- Guides the sprung top contact of an outdoor fuse, and stops it dropping too far when the fuse is out.
- Datum: the spring's axis and the top face of the insulator's tongue. The rivet lies on this axis.
- Contact: 1.5 mm thick with a 4.2 mm hole, its upper face 20.5 mm below the datum face when closed. The rivet is fixed to it.
- Fuse cap: 1.2 mm below the contact's underside at this point. Nothing may touch it.
- Hood: a 7 mm hole in the floor of a recess 15 mm wide. The floor is 1.5 mm above the datum face, and there is free air over it.
- Spring: surrounds the rivet, 19.5 mm inside.
- Motion: the contact rises up to 4.7 mm, when the fuse is slammed shut, and may fall 4 mm, tilting up to 3.8 degrees.
- Load at the lower end of travel: up to 60 N of spring force.
- Rain, ice, no lubrication. 20,000 a year.

Its length is what matters. Contact and recess floor are 22 mm apart when closed, and the contact may fall 4 mm, so the shank is 26 mm long under the head.

The shank is 6 mm thick and steps down to a 4 mm tenon. The contact is riveted against this shoulder, so the riveting force cannot squeeze the spring or shorten the travel. The tenon's end is spun out to 6 mm across and only 0.8 mm high, which leaves about 0.4 mm to the cap.

In the 7 mm hole the shank has 0.5 mm all round, enough for the tilt. The 10 mm head still overlaps the hole by 1.5 mm a side. The load is light: 60 N on the tenon is 60 / 12.6 = 5 MPa.

Cold heading forms head and shoulder quickly and without chips. Stainless steel will not rust fast in the hole.

The model, in FreeCAD:

```python
"""Keeper rivet, drawn as riveted, head up.

The origin is on the spring's axis at the shoulder, which lies 20.5 mm below the tongue's top face when closed.
"""

import FreeCAD as App
import Part
from FreeCAD import Vector

COPPER_T = 1.5
HOOD_T = 2
HOOD_TOP = COPPER_T + HOOD_T
CONTACT_Z = -25
LATCH_H = 4.5
DISH_H = 2
KEEPER_D = 6
KEEPER_HEAD_D = 10
KEEPER_HEAD_H = 2
FOLLOW = 4
KEEPER_L, TENON_D, CLINCH_H = HOOD_TOP - DISH_H + FOLLOW - CONTACT_Z - LATCH_H, 4, 0.8

clinch = Part.makeCylinder(KEEPER_D / 2, CLINCH_H, Vector(0, 0, -COPPER_T - CLINCH_H))
tenon = Part.makeCylinder(TENON_D / 2, COPPER_T, Vector(0, 0, -COPPER_T))
shank = Part.makeCylinder(KEEPER_D / 2, KEEPER_L)
head = Part.makeCylinder(KEEPER_HEAD_D / 2, KEEPER_HEAD_H - 0.5, Vector(0, 0, KEEPER_L))
head_chamfer = Part.makeCone(KEEPER_HEAD_D / 2, KEEPER_HEAD_D / 2 - 0.5, 0.5,
                             Vector(0, 0, KEEPER_L + KEEPER_HEAD_H - 0.5))

rivet = clinch.multiFuse([tenon, shank, head, head_chamfer]).removeSplitter()

result = rivet
Part.show(result)
```
